This shaft raises a robot's camera arm. Stations run from the first bearing's outer face; angles from the common line of the keyways in wheel and boss.

- 6805 bearings (bore 25) at 0 to 7 and 32 to 39.
- Worm wheel at 7 to 25 and arm boss at 39 to 99, both bored 25.03, with keys 8 wide and 7 high.
- An M14 x 1.5 plug in the shaft's end clamps the boss against the second bearing.
- Travel ends at a fixed lug, 30 degrees wide, at stations 26 to 32 and 19.5 mm or more from the axis. Seen from the shaft, it moves from 90-120 to 180-210 degrees. The fixed housing round wheel and lug is bored 53.5.
- A 5 mm cable and nitrogen enter at station 0 and leave sideways at 69, at 180 degrees.
- Torque 40 N m, 55 at the stops.
- 20 a year.

Cable and gas make it hollow. A 12.5 mm bore is also the core size of the M14 x 1.5 thread, so one drill serves both. As a plain tube it sees 40,000 / 2,876 = 14 MPa in torsion. That leaves ample room for the keyseats, which leave 2.25 mm over the bore, and for the 12 mm side hole where the cable leaves.

A 49 mm collar, 5 wide, stands in the free space between wheel and second bearing. Its notch spans 120 degrees: 90 of travel plus the lug's 30. At the stops 55 N m puts about 2.5 kN on 5 x 5 mm, or 100 MPa, so I take 42CrMo4.

Shoulders of 28.5 either side of the collar locate wheel and bearing; the seats are 25.01. The shaft ends at 96, 3 mm short of the boss, so the plug pulls on the boss and not on the shaft's end. All of it is turned from bar; keyseats and notch are milled.

The model, in CadQuery:

```python
"""Lift shaft. Stations in the code are 52 more than the brief's; the solid's own z = 0 is the first bearing's outer face."""

from math import cos, radians, sin
import cadquery as cq


def polar(radius, angle):
    return radius * cos(radians(angle)), radius * sin(radians(angle))


LIGHT_PRESS = 0.01
BIG_KEY = (8, 7, 16, 4.0)
BOSS_KEY = (8, 7, 32, 4.0)
SHAFT_D = 25
ARM_ANGLE = 30
LIFT_RANGE = (-15, 75)
STOP_LUG = (75, 105)  # angles of the cap's lug, which stands in a notch of the shaft's collar: it ends the travel, and carries the stowed arm
START, END = 52, 148
COLLAR_RUN = (78, 83)
SHOULDER_R, COLLAR_R, BORE_R = 28.5 / 2, 49 / 2, 12.5 / 2
EDGE, SHOULDER_EDGE = 0.5, 0.3
PLUG_THREAD, PLUG_THREAD_L = (14, 1.5), 13  # in the shaft's end
LIFT_KEY_AT = (68, 114)
TUBE_X = 121
BOSS_CABLE_HOLE = 12
LIFT_TURN = 360 - ARM_ANGLE  # the keys point away from the arm


def sector(inner, outer, start, end, corner, height):
    """A part of a ring, with round corners."""
    middle = (start + end) / 2
    return (
        cq.Workplane("XY")
        .moveTo(*polar(inner, start))
        .lineTo(*polar(outer, start))
        .threePointArc(polar(outer, middle), polar(outer, end))
        .lineTo(*polar(inner, end))
        .threePointArc(polar(inner, middle), polar(inner, start))
        .close()
        .extrude(height)
        .edges("|Z")
        .fillet(corner)
    )


def keyseat(key, shaft_d, z):
    """The cutter of a keyseat on a shaft's +x side, standing on its floor."""
    return (
        cq.Workplane("YZ", origin=(shaft_d / 2 - key[3], 0, z))
        .slot2D(key[2], key[0], 90)
        .extrude(key[1])
    )


seat_r = (SHAFT_D + LIGHT_PRESS) / 2
low, high = COLLAR_RUN

shaft = (
    cq.Workplane("XZ")
    .polyline([
        (BORE_R + EDGE, START),
        (seat_r - EDGE, START),
        (seat_r, START + EDGE),
        (seat_r, low - 1),
        (SHOULDER_R - SHOULDER_EDGE, low - 1),
        (SHOULDER_R, low - 1 + SHOULDER_EDGE),
        (SHOULDER_R, low),
        (COLLAR_R - EDGE, low),
        (COLLAR_R, low + EDGE),
        (COLLAR_R, high - EDGE),
        (COLLAR_R - EDGE, high),
        (SHOULDER_R, high),
        (SHOULDER_R, high + 1 - SHOULDER_EDGE),
        (SHOULDER_R - SHOULDER_EDGE, high + 1),
        (seat_r, high + 1),
        (seat_r, END - EDGE),
        (seat_r - EDGE, END),
        (BORE_R, END),
        (BORE_R, START + EDGE),
    ])
    .close()
    .revolve(360, (0, 0), (0, 1))
)

for key, at in zip((BIG_KEY, BOSS_KEY), LIFT_KEY_AT):
    shaft = shaft.cut(keyseat(key, SHAFT_D, at))

notch_start, notch_end = [lug - LIFT_TURN + end for lug, end in zip(STOP_LUG, LIFT_RANGE)]
collar_notch = sector(15, 30, notch_start, notch_end, 4.5, high - low)
shaft = shaft.cut(collar_notch.translate((0, 0, low)))

# from the axis outward, on the side away from the keys
cable_hole = cq.Workplane("YZ", origin=(0, 0, TUBE_X)).circle(BOSS_CABLE_HOLE / 2).extrude(-SHAFT_D)
shaft = shaft.cut(cable_hole)

plug_hole = cq.Workplane("XY", origin=(0, 0, END)).circle(PLUG_THREAD[0] / 2).extrude(-PLUG_THREAD_L)
shaft = shaft.cut(plug_hole)

result = shaft.translate((0, 0, -START))
```
